Hollow shaft for a small robot joint's motor, 3030 rpm, 2.5 N·m at the peak. A cable tube of 21 mm diameter, which turns slowly with the joint's output, runs right through it and must never be touched. Datum: rear face of the front bearing, z toward the rear.

On the shaft, front to rear:
- seal for 27 mm, its lip near z = -42
- gear's wave generator, 28 bore, z = -36 to -28, pressed on
- seal for 30 mm, -14 to -9
- front bearing 30 x 42 x 7, to z = 0
- magnet rotor, 33.06 bore, 5 to 29, glued
- rear bearing 30 x 42 x 7, 40 to 47, which takes thrust
- brake hub, 28 bore, 47 to 61, pressed on
- encoder ring, 27 bore, 68 to 73, set screw

The seals run in grease. 240 a year.

The seats step up from both ends to the middle, so each part slides on from its own end without scraping another's seat. The front bearing has to pass the 30 mm seal's land. With one diameter for both, it would be pressed right along that land and score it, so the land is 29.95 mm from z = -28 to -8, and a lead-in 0.5 mm long rises to the bearing's seat. The bearing's bore is at least 29.99 mm and passes with 0.04 mm to spare; the seal takes any shaft from 29.87 to 30 mm. A 35 mm collar from z = 0 to 5 stops the front bearing on one side and the rotor on the other. The 33 mm rotor seat runs on to z = 40 and there forms the shoulder for the rear bearing.

The bore is 22 mm, which leaves 0.5 mm all round the cable tube. That gap only holds if bore and journals are true to each other, so the shaft is turned and bored from hollow bar, hardened, then ground between centres set in the bore.

I choose 42CrMo4 because hardened seal lands don't wear into grooves. Strength isn't the issue: 2.5 N·m in the 28 / 22 section gives about 1 MPa.

The pressed hubs' seats are 0.04 mm over size. Both bearing seats are ground to k5, 30.002 to 30.011 mm, the usual fit for a ball bearing of this size. Even 0.016 mm over size would be too tight: the bearings' bores may be 0.01 mm under size, so the grip would reach 0.026 mm and widen the inner race by some 0.02, which is all the play that a 30 mm ball bearing of normal clearance can have. With k5 the grip is 0.0115 mm in the middle of both tolerances and takes some 0.009 of the play; at the most it is 0.021 and takes some 0.016. The encoder's seat is slightly under, so its ring comes off for repair.

The model, in build123d:

```python
"""Small rotor shaft. The brief's datum, the rear face of the front bearing, lies at z = 48 here; z runs toward the rear in both."""

import math
from dataclasses import dataclass
from build123d import *

CLOSE = 0.02  # play of the encoder ring, taken off its seat's diameter
GRIP = 0.04  # wave generator and brake hub, on ground seats
BEARING_GRIP = 0.0065  # bearing seats, over size on the diameter: the middle of k5, 0.002 to 0.011
SEAL_PLAY = 0.05  # the 30 mm seal's land, under size on the diameter, so that the front bearing passes without scoring it
LEAD = 0.5  # lead-in chamfer
SEAM = 1  # gap between a housing and the port that turns against it
SPLINE_FRONT = 8
PILOT = 3
SEAL_WIDTH, BEARING_WIDTH, TAIL_WIDTH = 5, 7, 4
END_TURNS, COIL_ROOM, END_PLATE = 4, 1, 10  # the potted end turns stay so far from the carrier's floor and from the end plate
RING_SEAT, RING_HUB, RING_GAP, RING_THICK, SET_SCREW = 21, 5, 1.5, 3, (3, 4)  # the encoder rings, from the end plate
READ_GAP, READ_HEAD = 0.7, 1.2
BELL_RIM = 36
BELL_BACK = 41
PILLAR_LENGTHS = (8, 15)
BOARD_THICK = 2.4  # stiff enough for a key on its screw terminals


@dataclass(frozen=True)
class Terminal:
    """A REDCUBE screw terminal, soldered through the drive board."""
    thread: int
    side: float
    high: float
    pitch: float  # from one to its neighbour
    amps: int
    pins: int  # along each side

    name = property(lambda t: f"M{t.thread} terminal")
    hole = property(lambda t: t.thread + 0.3)


@dataclass(frozen=True)
class Lug:
    """A ring lug to DIN 46234. Each power wire ends in its own, so that a finished harness passes the hollow shafts one end after another."""
    name: str
    terminal: Terminal
    section: float  # mm2
    wire: float
    length: float  # from the middle of the ring
    barrel: tuple  # bore, length
    sheet: float

    ring = property(lambda lug: 2 * lug.terminal.thread)
    axis = property(lambda lug: lug.sheet + lug.barrel[0] / 2)


TERMINALS = M5_TERMINAL, M4_TERMINAL = Terminal(5, side=10, high=6, pitch=13.6, amps=85, pins=3), Terminal(4, side=7, high=4, pitch=10.6, amps=50, pins=2)
LUGS = M5_HEAVY, M5_LIGHT, M4_HEAVY, M4_LIGHT, M4_SIGNAL = (Lug("M5 heavy lug", M5_TERMINAL, 10, 5, 16, (4.5, 8), 1.1), Lug("M5 light lug", M5_TERMINAL, 6, 4, 15, (3.6, 6), 1),
                                                            Lug("M4 heavy lug", M4_TERMINAL, 6, 4, 14, (3.6, 6), 1), Lug("M4 light lug", M4_TERMINAL, 2.5, 3, 12, (2.3, 5), 0.8),
                                                            Lug("M4 signal lug", M4_TERMINAL, 0.5, 1.6, 12, (1.6, 5), 0.8))


@dataclass(frozen=True)
class Size:
    """One size of joint module: a hat-type strain wave reducer, frameless motor, brake and two encoders."""
    name: str
    barrel: float  # housing diameter at the seam
    wall: float
    reducer: float  # outside of the crossed roller bearing, and the spigot of the output flange
    race: float
    spline: float  # outside of the circular spline
    teeth: float  # pitch diameter
    spline_end: float
    race_end: float
    diaphragm_end: float
    seat: float  # the housing's shoulder
    throat: float
    throat_end: float
    ring_screw: tuple  # thread, length, bolt circle, count
    flange_screw: tuple  # thread, length, bolt circle, count
    seam_screw: tuple  # thread, length, count
    spigot: float  # how far the output flange stands out
    web: float
    dish: float
    carrier: float
    stator: float
    gap: float  # stator bore
    stack: float
    shaft: float
    shaft_bore: float
    bearing: float
    tube: tuple  # outside, bore
    tail: tuple  # the tube's bearing: bore, outside
    brake: tuple  # diameter, length
    pillar_circle: float
    wire: float  # harness and phase wires
    port_lug: Lug  # the heaviest that comes by the cable way
    shaft_lug: Lug
    motor_lug: Lug
    motor_at: float  # the phases' terminals, from the axis
    face_rings: tuple  # inside diameters: under the circular spline, and on the flexspline's rim
    pad: tuple  # the thermal pad under the bridge: width, and from y to y
    ratio: int

    stack_start = property(lambda s: s.seat + COIL_ROOM + END_TURNS)
    stack_end = property(lambda s: s.stack_start + s.stack)
    plate_front = property(lambda s: s.stack_end + END_TURNS + COIL_ROOM)
    carrier_end = property(lambda s: s.plate_front + PILOT)
    plate_end = property(lambda s: s.carrier_end + END_PLATE)
    plate_rim = property(lambda s: s.plate_end - PILOT)
    rear_bearing = property(lambda s: s.plate_end - BEARING_WIDTH)
    ring_seat = property(lambda s: s.plate_end + RING_SEAT)
    track = property(lambda s: s.ring_seat + RING_HUB + RING_GAP + RING_THICK)  # face of the encoder rings
    reader = property(lambda s: s.track + READ_GAP + READ_HEAD)
    reader_d = property(lambda s: s.shaft + 38)
    ring_hub = property(lambda s: s.tail[0] + 2 * SET_SCREW[1])
    tail_bearing = property(lambda s: s.track + RING_HUB + 0.5)
    tube_end = property(lambda s: s.tail_bearing + TAIL_WIDTH)
    bell_rim = property(lambda s: s.plate_end + BELL_RIM)
    bell_back = property(lambda s: s.plate_end + BELL_BACK)
    board = property(lambda s: s.bell_rim + PILLAR_LENGTHS[0])
    board_top = property(lambda s: s.board + BOARD_THICK)
    pillar_top = property(lambda s: s.board_top + PILLAR_LENGTHS[1])
    board_d = property(lambda s: s.pillar_circle + 14)
    board_bore = property(lambda s: s.tube[1] + 4)
    seal = property(lambda s: s.shaft + 7)
    land = property(lambda s: s.reducer - 10)  # the track of the seam's seal
    flex_recess = property(lambda s: s.race - 4)
    tube_seat = property(lambda s: s.tube[0] - 2)
    tube_grip = property(lambda s: round(0.0022 * s.tube_seat, 2))
    dish_floor = property(lambda s: SPLINE_FRONT - s.web)
    seam_z = property(lambda s: -(s.spigot + 2 * SEAM) / 2)
    lane = property(lambda s: (s.carrier + s.barrel) / 4 - s.wall / 2)  # the cable way round the motor
    bend = property(lambda s: 4 * s.wire)
    mouth = property(lambda s: s.lane - s.bend - 1)
    notch = property(lambda s: 4 * s.wire + 2)


SMALL = Size("Small", barrel=122, wall=4.5, reducer=110, race=92, spline=88, teeth=64, spline_end=21, race_end=40, diaphragm_end=43, seat=48, throat=92, throat_end=61,
             ring_screw=(4, 30, 102, 12), flange_screw=(4, 30, 77, 16), seam_screw=(4, 12, 12), spigot=15, web=10, dish=87, carrier=84, stator=72, gap=48, stack=24,
             shaft=30, shaft_bore=22, bearing=42, tube=(21, 16), tail=(20, 27), brake=(62, 16), pillar_circle=74,
             wire=3, port_lug=M4_HEAVY, shaft_lug=M4_LIGHT, motor_lug=M4_LIGHT, motor_at=34.6, face_rings=(67, 91), pad=(38, 17, 21.5), ratio=101)  # size 25


def chamfered(points):
    """A closed outline whose corners (u, v, size) are cut off by that size."""
    out = []
    for before, corner, after in zip([points[-1], *points], points, [*points[1:], points[0]]):
        if len(corner) == 2:
            out.append(corner)
            continue
        for other in (before, after):
            share = corner[2] / math.dist(corner[:2], other[:2])
            out.append((corner[0] + (other[0] - corner[0]) * share, corner[1] + (other[1] - corner[1]) * share))
    return out


def half_section(points, plane=Plane.XZ):
    """The sketch of a turned shape, from its corners (radius, z)."""
    with BuildSketch(plane) as sketch:
        with BuildLine():
            Polyline(*chamfered(points), close=True)
        make_face()
    return sketch.sketch


def rotor_shaft_outline(s):
    """From the nose: seal land, wave generator, seal and front bearing, collar, rotor, rear bearing, brake hub, encoder ring."""
    r, bore, nose, tail = s.shaft / 2, s.shaft_bore / 2, SPLINE_FRONT - SEAL_WIDTH + 1, s.ring_seat + RING_HUB
    journal, hub, ring, cam = r + BEARING_GRIP / 2, r - 1 + GRIP / 2, r - 1.5 - CLOSE / 2, SPLINE_FRONT + PILOT + 1
    land, front = r - SEAL_PLAY / 2, s.seat - BEARING_WIDTH  # the lead-in ends just before the front bearing
    return [(bore, nose, 0.3), (r - 1.5, nose, LEAD), (r - 1.5, cam - LEAD), (hub, cam + LEAD), (hub, s.spline_end - 1), (land, s.spline_end - 1, 0.3), (land, front - 1), (journal, front - LEAD), (journal, s.seat), (r + 2.5, s.seat, 0.3),
            (r + 2.5, s.stack_start, 0.3), (r + 1.5, s.stack_start), (r + 1.5, s.rear_bearing, 0.3), (journal, s.rear_bearing), (journal, s.plate_end - 0.3, 0.3), (hub, s.plate_end - 0.3),
            (hub, s.ring_seat), (ring, s.ring_seat), (ring, tail, 0.3), (bore, tail, 0.3)]


s = SMALL

with BuildPart() as shaft:
    revolve(half_section(rotor_shaft_outline(s)), Axis.Z)

result = shaft.part
```
